- Rear half of an oil-filled thruster pod; it holds the motor and the shaft's aft end.
- Datum: joint face with the pod's nose, distances aft.
- The nose is 100 mm across. Its spigot is 90.9 mm to 13.5 mm deep, then 87.9 mm to 27 mm, with a 2.5 mm O-ring in an 84 mm groove from 20.6 to 24 mm. Four M5 holes are tapped into it from the side, 90° apart, at 7.5 mm.
- Motor stator: 86 mm across, from 36 to 124 mm, bonded. 15 N·m, 30 at peak.
- Bearing: 42 mm outside, 12 wide, aft face at 142 mm.
- Lip seal: 35 mm outside, 10 wide, aft face at 160 mm. The shaft is 20 mm.
- The propeller hub, 50 mm across, starts at 163 mm.
- Motor leads cross the joint, so it must close without turning.
- Oil stands 0.5 bar above the sea, down to 6000 m.
- 40 a year.

The oil balances the sea, so the wall can be thin: 7 mm round the stator and 4.5 at the mouth. It is turned from 6061-T6. Stator bore, bearing seat and joint are cut in one chucking, so that the rotor runs true in the stator.

The joint is a straight push fit, which spares the leads. Four flush M5 screws, 7.5 mm behind the joint, hold it and take the motor's torque: 30 / 0.0455 / 4 = 165 N each, where spigot and mouth meet. The O-ring has to pass their holes uncut. It measures 89 mm in its groove, so the mouth is opened to 91 mm there. A 20° cone then leads it into the 88 mm bore.

At the back a shoulder stops the bearing, and a narrower land behind it stops the seal, which goes in from outside. Over its last 36 mm the outside curves in from 100 to 54 mm, to lead the water onto the propeller hub.

CAD program (CadQuery, mm):

```python
"""Pod housing. The joint face is at z = -36, and aft is toward -z."""

import math
import cadquery as cq

POD_R = 50
POD_JOINT = -36
POD_END = -196
POD_BEARING, POD_BEARINGS = (20, 42, 12), (-63, -178)     # 7004; their aft faces
POD_STATOR = (53, 86, -160, -72)
POD_SEAL = (20, 35, 10)
POD_LAND = 33
POD_BORE = 88
HUB_R = 25
BOND_FIT = 0.025
CLEARANCE = {4: 4.5, 5: 5.5, 6: 6.6, 8: 9, 10: 11, 12: 13.5, 16: 17.5}
EDGE = 0.5                                 # lead-in chamfer


def countersink(d, sink, depth):
    """90 degrees; with spline faces, which cut a doubly curved skin more surely than a cone does."""
    profile = [(0, 1), (sink / 2 + 1, 1), (d / 2, (d - sink) / 2), (d / 2, -depth), (0, -depth)]
    tool = cq.Workplane("XZ").polyline(profile).close().revolve(360, (0, 0), (0, 1))
    return cq.Workplane(obj=tool.val().transformGeometry(cq.Matrix()))


def countersunk(screw, depth):
    """ISO 10642."""
    return countersink(CLEARANCE[screw], 2.24 * screw, depth + 1)


SPIGOT = 27
MOUTH = 14
MOUTH_STEP = 1.5
LEAD_IN = 20
CASE_SCREW_Z, CASE_SCREW_ANGLES = 7.5, range(30, 360, 90)

aft = POD_BEARINGS[1]
seal_r = POD_SEAL[1] / 2
seal_end = POD_END + POD_SEAL[2]
land_r = POD_LAND / 2
bearing_r = (POD_BEARING[1] + BOND_FIT) / 2
bearing_end = aft + POD_BEARING[2]
stator_r, stator_aft = POD_STATOR[1] / 2, POD_STATOR[2]
socket_r = POD_BORE / 2
socket_end = POD_JOINT - SPIGOT - 2
mouth_r = socket_r + MOUTH_STEP
cone = MOUTH_STEP / math.tan(math.radians(LEAD_IN))

result = (
    cq.Workplane("XZ")
    .moveTo(POD_R, POD_JOINT - EDGE)
    .lineTo(POD_R, stator_aft)
    .radiusArc((HUB_R + 2, POD_END), 40)
    # seal
    .lineTo(seal_r + EDGE, POD_END)
    .lineTo(seal_r, POD_END + EDGE)
    .lineTo(seal_r, seal_end)
    # land
    .lineTo(land_r, seal_end)
    .lineTo(land_r, aft - 2 - EDGE)
    .lineTo(land_r + EDGE, aft - 2)
    .lineTo(18, aft - 2)
    .lineTo(18, aft - EDGE)
    .lineTo(18 + EDGE, aft)
    # bearing
    .lineTo(bearing_r, aft)
    .lineTo(bearing_r, bearing_end - EDGE)
    .lineTo(bearing_r + EDGE, bearing_end)
    .lineTo(35, bearing_end)
    .lineTo(35, stator_aft - EDGE)
    .lineTo(35 + EDGE, stator_aft)
    # stator
    .lineTo(stator_r, stator_aft)
    .lineTo(stator_r, socket_end)
    # sealed socket
    .lineTo(socket_r, socket_end)
    .lineTo(socket_r, POD_JOINT - MOUTH - cone)
    .lineTo(mouth_r, POD_JOINT - MOUTH)
    .lineTo(mouth_r, POD_JOINT - EDGE)
    .lineTo(mouth_r + EDGE, POD_JOINT)
    .lineTo(POD_R - EDGE, POD_JOINT)
    .close()
    .revolve(360, (0, 0), (0, 1))
)

case_screw = (
    countersunk(5, POD_R - POD_BORE / 2)
    .rotate((0, 0, 0), (0, 1, 0), 90)
    .translate((POD_R, 0, POD_JOINT - CASE_SCREW_Z))
)
for angle in CASE_SCREW_ANGLES:
    result = result.cut(case_screw.rotate((0, 0, 0), (0, 0, 1), angle))
```
